- Upper bearing for the output shaft of a small steering servo.
- Datum: the bush's lower face, on the shaft axis, z up.
- Shaft: acetal, 5.95 mm, running right through. Its shoulder, 7.1 mm across, turns 0.1 mm below the datum and may rub there.
- Housing: a moulded nylon boss, 11.4 mm outside, which must keep about 1 mm of wall. Its lid must start no higher than z 2.7.
- Side load up to 36 N at stall; the shaft swings at up to 51 rpm.
- No upkeep during the servo's life, in dusty surroundings.
- The servo should sell cheaply, so a rolling bearing is out of reach.
- Quantity: 100,000 a year.

A plain bearing that nobody will ever oil should carry its own oil, which points to porous bronze. Pressing and sintering also gives the finished ring without turning.

- The bore is 6.0 mm, leaving 0.05 mm of play on the shaft.
- Length is 2.5 mm, of which 2.1 mm bears between the bevels. Pressure is 36 / (6.0 × 2.1) = 2.9 MPa. The rubbing speed is only π × 6 × 51 / 60 = 16 mm/s, so the duty is light for oiled bronze.
- The outside is 9.2 mm. That makes a 1.6 mm wall, thick enough to press, and leaves 1.1 mm of nylon round it.
- Both ends are bevelled 0.2 mm, inside and out, to enter the housing and admit the shaft. Each bevel ends in a 0.15 mm land, so the punch doesn't need a feather edge.

The part in CadQuery (millimetres):

```python
"""Output bush."""

import cadquery as cq

BUSH_D = 9.2
BUSH_BORE = 6.0
BUSH_L = 2.5
BUSH_BEVEL = 0.2
BUSH_LAND = 0.15

# each bevel ends in a land, for the punch's rim
core = (
    cq.Workplane("XY")
    .circle(BUSH_D / 2 - BUSH_LAND)
    .circle(BUSH_BORE / 2 + BUSH_LAND)
    .extrude(BUSH_L)
    .faces("<Z or >Z")
    .edges()
    .chamfer(BUSH_BEVEL)
)
bush = (
    cq.Workplane("XY", origin=(0, 0, BUSH_BEVEL))
    .circle(BUSH_D / 2)
    .circle(BUSH_BORE / 2)
    .extrude(BUSH_L - 2 * BUSH_BEVEL)
    .union(core)
)

result = bush
```
